Two of these links, one 20 mm above the other, guide a mower's cutting deck up and down and keep it level. Each joins two cross pins of 4.96 mm, 122 mm apart; the ears that hold the pins end at x ±38.9 from the centreline, and the pins' heads and clips begin at ±43.5. Measured forward from the rear pin, a coil spring (13 mm outside, 1.2 mm wire) pushes the lower link up at 23 mm on the centreline with up to 24 N, its end 1.5 mm below the pin line. A lever 4 mm thick, centred at x 30.5, supports the lower link from underneath at the same height, between 11 and 37 mm. A cam of 23 mm radius turns about an upright axis at 57 mm. A root can load the link with 570 N along its length. Play at each pin must stay below 0.05 mm. With one design for both places, the yearly need is 60,000.

I make it a U: two arms outside the ears, joined by a web. The arms are 4 mm thick and 12 mm high, and fit between the ears and the pins' heads and clips. Around a 5 mm eye 28 mm² remain, so 285 N an arm gives 10 MPa.

The web runs from 14 to 31 mm, which leaves 3 mm to the cam's edge at 34. It is 3 mm thick, so its underside lies 1.5 mm below the pins, where spring and lever meet it. The lever presses on one side only, so a cross rib stiffens the web against bending. Crossed ribs underneath centre the spring inside its coil. Everything stays within the arms' 12 mm, so that two links can lie 20 mm apart.

PA6-GF30, moulded, suits the load and the number. The eyes are reamed to 5.00 mm in a jig, because play here shows at the blades.

The part in CadQuery (millimetres):

```python
"""Deck link."""

import math
import cadquery as cq

WALL = 3  # web and cross rib
PIN_DRAFT = 0.6  # ribs, degrees
DECK_Y = -141
PIVOT_Y = -263
LINK_L = DECK_Y - PIVOT_Y
LINK_X, LINK_H, LINK_WEB = (39.2, 43.2), 12, (14, 31)
LINK_BORE = 5
LINK_LEAD = 0.5
BALANCE_Y = -240


def spigot(x, y, depth, core, thick=1.5):
    """Crossed ribs that centre a coil spring, drafted down to core and thick at their tip."""
    spread = 2 * depth * math.tan(math.radians(PIN_DRAFT))
    plane = cq.Workplane("XY", origin=(x, y, 0))
    along = plane.rect(core + spread, thick + spread).extrude(-depth, taper=PIN_DRAFT)
    across = plane.rect(thick + spread, core + spread).extrude(-depth, taper=PIN_DRAFT)
    return along.union(across)


def eyes(y, outer):
    """The reamed eyes of one pin, with a lead-in at both outer faces."""
    bore = LINK_BORE / 2
    mouth = bore + LINK_LEAD + 1
    return (
        cq.Workplane("XY")
        .polyline([
            (-outer - 1, 0),
            (-outer - 1, mouth),
            (LINK_LEAD - outer, bore),
            (outer - LINK_LEAD, bore),
            (outer + 1, mouth),
            (outer + 1, 0),
        ])
        .close()
        .revolve(360, (0, 0), (1, 0))
        .translate((0, y, 0))
    )


def link_moulding():
    half = LINK_H / 2
    inner, outer = LINK_X
    slot = (
        cq.Workplane("YZ")
        .center(LINK_L / 2, 0)
        .slot2D(LINK_L + LINK_H, LINK_H)
        .extrude(outer + 1, both=True)
    )
    arms = (
        cq.Workplane("XZ", origin=(0, LINK_L + 10, 0))
        .polyline([
            (inner + 0.1, -half - 1),
            (outer - 0.1, -half - 1),
            (outer, 0),
            (outer - 0.1, half + 1),
            (inner + 0.1, half + 1),
            (inner, 0),
        ])
        .close()
        .extrude(LINK_L + 20)
        .mirror("YZ", union=True)
        .intersect(slot)
    )
    width = 2 * (inner + 1)
    web = (
        cq.Workplane("XY")
        .box(width, LINK_WEB[1] - LINK_WEB[0], WALL)
        .translate((0, sum(LINK_WEB) / 2, 0))
    )
    cross_rib = (
        cq.Workplane("XY", origin=(0, LINK_WEB[1] - 2, 0))
        .rect(width, WALL)
        .extrude(half - 0.2, taper=PIN_DRAFT)
    )
    return (
        arms.union(web)
        .union(spigot(0, BALANCE_Y - PIVOT_Y, 5.5, core=10))
        .union(cross_rib)
    )


link = link_moulding()
for y in (0, LINK_L):
    link = link.cut(eyes(y, LINK_X[1]))

result = link
```
